Please design the bush that closes the front of an actuator's guide tube. It guides the push rod, carries the rod's seal, and is the stop that the rod's inner end meets at full extension.

Datum: the tube's front face, positive inward. The steel tube is 30 mm outside and 27 mm inside, with an M28x1 right-hand thread 16 mm deep in its mouth. The rod is 22 mm, polished, and slides at about 4 mm/s. The seal is a 22 x 1.5 mm O-ring, to be squeezed by 20%.

The stop face must lie at +27 mm. A flat steel washer, 20.2 mm inside and 26.4 mm outside, meets it there, normally with up to 450 N, and with 5,100 N if a limit switch fails. At that point the rod's other guide ends at +40.25 mm, and the two together must guide the rod over at least 50 mm. Indoor use, greased for life, 50,000 a year.

The rod slides in this piece for life, so I mould it in acetal, with the M28x1 thread formed in the tool. Boring afterwards gives a true 22.15 mm guide and the seal groove, which a core could not leave.

The nose reaches to −10 mm, so rod guidance spans 50.25 mm. A 30 mm head seats on the tube's end face and covers it. The groove is 24.4 mm across and 2.15 mm wide, at −4 mm; its floor lies 1.2 mm off the rod, which squeezes the 1.5 mm ring by 20%.

Behind 14 mm of thread, a plain 26.8 mm tail fits inside the tube and ends at the stop face. The washer touches about 116 mm² of it, so a failed switch gives 44 MPa, below acetal's yield for a single event. Two notches, 3 mm wide and 1.5 mm deep, cross the tail so that a driver can unscrew the moulding from its tool. A chamfer 1 mm long opens the bore at the rear.

CAD program (CadQuery, mm):

```python
"""Tube bush."""

import cadquery as cq

TUBE_D = 30
TUBE_THREAD = 28
HEAD_L, WIPER_D, WIPER_L, GUIDE_BORE = 8, 25.5, 2, 22.15
PIP_D, PIP_DEPTH, PIP_Z, PIP_TURN = 1.2, 0.2, -3, -12
GUIDE_L, GUIDE_THREAD_L, GUIDE_TAIL_D, GUIDE_NOTCH = 27, 14, 26.8, 3  # bush and the rod's other guide hold the extended rod over 50
SEAL_GROOVE_D, SEAL_GROOVE_W = 24.4, 2.15  # squeezes a 22 x 1.5 O-ring by 20%


def turned(*outline):
    """A body of revolution about z from (diameter, z) corners."""
    return (
        cq.Workplane("XZ")
        .polyline([(d / 2, z) for d, z in outline])
        .close()
        .revolve(360, (0, 0), (0, 1))
    )


def tube_bush_blank(front_bore, rear_bore):
    """Its tail is the stop for the rod's inner end; the notches there unscrew it from the mould."""
    nose = -HEAD_L - WIPER_L
    body = turned((front_bore, nose), (WIPER_D - 0.5, nose), (WIPER_D, -HEAD_L), (TUBE_D, -HEAD_L), (TUBE_D + 0.3, 0), (TUBE_THREAD, 0), (TUBE_THREAD, GUIDE_THREAD_L - 0.5),
                  (GUIDE_TAIL_D, GUIDE_THREAD_L), (GUIDE_TAIL_D - 0.25, GUIDE_L), (GUIDE_BORE + 1, GUIDE_L), (rear_bore, GUIDE_L - GUIDE_BORE - 1 + rear_bore))
    notches = cq.Workplane("XY", origin=(0, 0, GUIDE_L)).box(TUBE_D, GUIDE_NOTCH, GUIDE_NOTCH)
    pip = (
        cq.Workplane("YZ", origin=(-TUBE_D / 2 - 0.1, 0, PIP_Z))
        .circle(PIP_D / 2)
        .extrude(PIP_DEPTH, both=True)
        .rotate((0, 0, 0), (0, 0, 1), PIP_TURN)
    )
    return body.cut(notches).cut(pip)


seal_groove = (
    cq.Workplane("XY", origin=(0, 0, -HEAD_L / 2))
    .circle(SEAL_GROOVE_D / 2)
    .extrude(SEAL_GROOVE_W / 2, both=True)
)

result = tube_bush_blank(GUIDE_BORE, GUIDE_BORE).cut(seal_groove)
```
